When the robot backs onto its charger, two sprung pins press on two bars in its rear panel. Design the bar. 3,000 a year.

Datum: the bar's middle, on the face of the panel.
- The panel is 2.5 mm of plastic, with M3 holes at x ±25.
- Countersunk M3 × 12 screws hold the bar. One also carries the current, through a 0.8 mm ring terminal between two 2.4 mm nuts behind the panel.
- Charging current 5 A, at up to 29.4 V.
- The second bar's middle is 18 mm away; keep at least 4 mm of air between the two.
- The robot parks within 35 mm to either side and 3 mm up or down.
- Nothing may stand proud for a pin to catch on.
- Hands and cleaning cloths touch it daily.

Parking error sets the face: 90 × 12 mm leaves 10 mm beyond the worst sideways miss and 3 mm beyond the worst vertical one. With bars 18 mm apart, a 12 mm width also keeps 6 mm of air between them.

Thickness comes from the screws. A countersink of 6.8 mm over a 3.4 mm hole is 1.7 mm deep, so a 3 mm bar keeps 1.3 mm of straight hole below it, and the heads lie flush. The stack of bar, panel, terminal and two nuts is 11.1 mm, which a 12 mm screw just covers.

Current asks for little: 5 A through 36 mm² is 0.14 A/mm². I use brass because it conducts well and cuts cleanly. Nickel plating keeps the face from tarnishing under hands and cloths. The bar is laser cut with 3 mm corners, countersunk in a jig, tumbled so that no edge catches a pin, and then plated.

The part in build123d (millimetres):

```python
"""Contact bar."""

import math
from build123d import *

CLEAR = {3: 3.4, 3.5: 4, 4: 4.5, 5: 5.5, 6: 6.6, 8: 9}  # clearance holes
SINK_D = 6.8  # countersink for ISO 10642 M3
CONTACT_PITCH = 50
CONTACT = (90, 12, 3)
SIDES = (-1, 1)


def outline(corners, grow=0.0):
    """A closed wire through corners (x, y, radius), every side moved outward by grow."""
    points = [Vector(x, y) for x, y, _ in corners]
    hand = math.copysign(1, sum(a.cross(b).Z for a, b in zip(points, points[1:] + points[:1])))
    turns = []
    for k, (point, (*_, radius)) in enumerate(zip(points, corners)):
        come, go = (point - points[k - 1]).normalized(), (points[(k + 1) % len(points)] - point).normalized()
        out = Vector(come.Y + go.Y, -come.X - go.X) * (hand / (1 + come.dot(go)))
        point, half = point + out * grow, math.radians(come.get_angle(go)) / 2
        radius = radius and max(radius + grow * hand * math.copysign(1, come.cross(go).Z), 0.4)
        reach = radius * math.tan(half)
        turns.append((point - come * reach, point + (go - come).normalized() * radius * (1 / math.cos(half) - 1), point + go * reach, radius))
    edges = []
    for (start, middle, end, radius), after in zip(turns, turns[1:] + turns[:1]):
        edges += [Edge.make_three_point_arc(start, middle, end)] if radius else []
        edges += [Edge.make_line(end, after[0])] if (end - after[0]).length > 1e-6 else []
    return Wire(edges)


def area(corners, grow=0.0):
    face = Face(outline(corners, grow))
    return face if face.normal_at().Z > 0 else -face


def plan(half, front, back, front_r, back_r=None):
    back_r = front_r if back_r is None else back_r
    return [(-half, front, front_r), (half, front, front_r), (half, back, back_r), (-half, back, back_r)]


def contact_flat():
    return area(plan(CONTACT[0] / 2, -CONTACT[1] / 2, CONTACT[1] / 2, 3))


with BuildPart() as bar:
    extrude(contact_flat(), amount=CONTACT[2])
    with Locations(*[(x * CONTACT_PITCH / 2, 0, CONTACT[2]) for x in SIDES]):
        CounterSinkHole(CLEAR[3] / 2, SINK_D / 2, counter_sink_angle=90)

result = bar.part
```
